This is the orange one of two flat flames that a dancing robot arm waves at exhibitions, 100 a year, and customers swap it on site. Its holder has a slot 70.6 mm wide and 22.5 mm deep that takes a thickness of 3 mm, in a bar 104 mm wide whose slot mouth flares at 45° over the last 2.5 mm; two M3 screws cross the slot 11 mm below the bar's edge, 28 mm to each side of the middle, and clamp the blade. Beyond the bar it may reach 630 mm, and 100 mm to either side, and quick reversals bend it sideways at the bar with about 0.2 N m.

A flame that is swapped and redrawn suits a flat sheet cut on a CNC router, with no mould to pay for. The tightest inner corners have a 2 mm radius, so a 3 mm cutter reaches them all. A laser would melt and brown the edges of ABS, and its fumes contain hydrogen cyanide. ABS sheet coloured through shows orange on the cut edges too.

The tang is 70 × 22 mm with two 3.4 mm holes for the screws. At the bar's edge it is the narrowest part of the root, and 0.2 N m gives 200 / (70 × 3² / 6) = 1.9 MPa, far below what ABS bears. The corners where tang meets flame have a 2 mm radius, which the slot's flare leaves room for, so no crack starts there.

The flame is 102 mm wide at the root, so its shoulders sit on the bar and look like one piece with it. It rises 566 mm to its tip and is about 143 mm across the tongues. Three slots with round ends lighten the upper part and let light through.

The model, in CadQuery:

```python
"""Orange blade."""

import math
import cadquery as cq

CLEAR = {2: 2.2, 3: 3.4, 4: 4.5, 5: 5.5, 6: 6.6}
BLADE_THICK = 3
TANG_WIDE, TANG_LONG, TANG_ROOT = 70, 22, 2
BLADE_SCREWS = [(x, -TANG_LONG / 2) for x in (-28, 28)]
BLADE_SCREW = 3
ORANGE_FLAME = [(0, 51, 0), (150, 64, 900), (330, 55, 400), (408, 56, 20), (418, 80, 8), (432, 79, 5), (436, 66, 5), (452, 74, 8), (460, 90, 4), (470, 84, 6), (480, 58, 10),
                (466, 44, 6), (486, 35, 12), (514, 35, 20), (543, 54, 8), (556, 28, 20), (567, 8, 4), (556, 2, 4), (547, 22, 12), (540, 38, 4), (522, 21, 16), (501, 20, 3),
                (504, -10, 4), (494, -12, 4), (491, 17, 4), (462, 28, 12), (438, 19, 20), (412, 2, 2), (436, 7, 10), (452, 18, 8), (480, 2, 12), (484, -32, 8), (462, -33, 8),
                (467, -6, 6), (452, 2, 6), (434, -8, 5), (446, -24, 4), (380, -37, 200), (300, -50, 400), (110, -56, 1500), (0, -51, 0)]
ORANGE_EYES = [(404, -16, 24, 6, 8), (444, 50, 14, 10, 20), (392, 36, 26, 7, 10)]


def outline(corners):
    """A closed wire through corners (x, y, radius); a radius shrinks where its sides are too short for it."""
    points = [cq.Vector(x, y, 0) for x, y, _ in corners]
    wire = cq.Workplane("XY")
    for k, (p, corner) in enumerate(zip(points, corners)):
        back, on = points[k - 1] - p, points[(k + 1) % len(points)] - p
        half = back.getAngle(on) / 2
        run = min(corner[2] / math.tan(half), 0.49 * back.Length, 0.49 * on.Length)
        start, end = p + back.normalized() * run, p + on.normalized() * run
        wire = wire.lineTo(start.x, start.y) if k else wire.moveTo(start.x, start.y)
        if run:
            crown = p + (back.normalized() + on.normalized()).normalized() * (run / math.cos(half) - run * math.tan(half))
            wire = wire.threePointArc((crown.x, crown.y), (end.x, end.y))
    return wire.close()


flame = ORANGE_FLAME
eyes = ORANGE_EYES

tang = [(-TANG_WIDE / 2, 0, TANG_ROOT), (-TANG_WIDE / 2, -TANG_LONG, 3), (TANG_WIDE / 2, -TANG_LONG, 3), (TANG_WIDE / 2, 0, TANG_ROOT)]
part = outline([(across, along, r) for along, across, r in flame] + tang).extrude(BLADE_THICK)
for along, across, length, width, turn in eyes:
    part = part.cut(cq.Workplane("XY").center(across, along).slot2D(length, width, 90 - turn).extrude(BLADE_THICK))
part = part.cut(cq.Workplane("XY").pushPoints(BLADE_SCREWS).circle(CLEAR[BLADE_SCREW] / 2).extrude(BLADE_THICK))

result = part
```
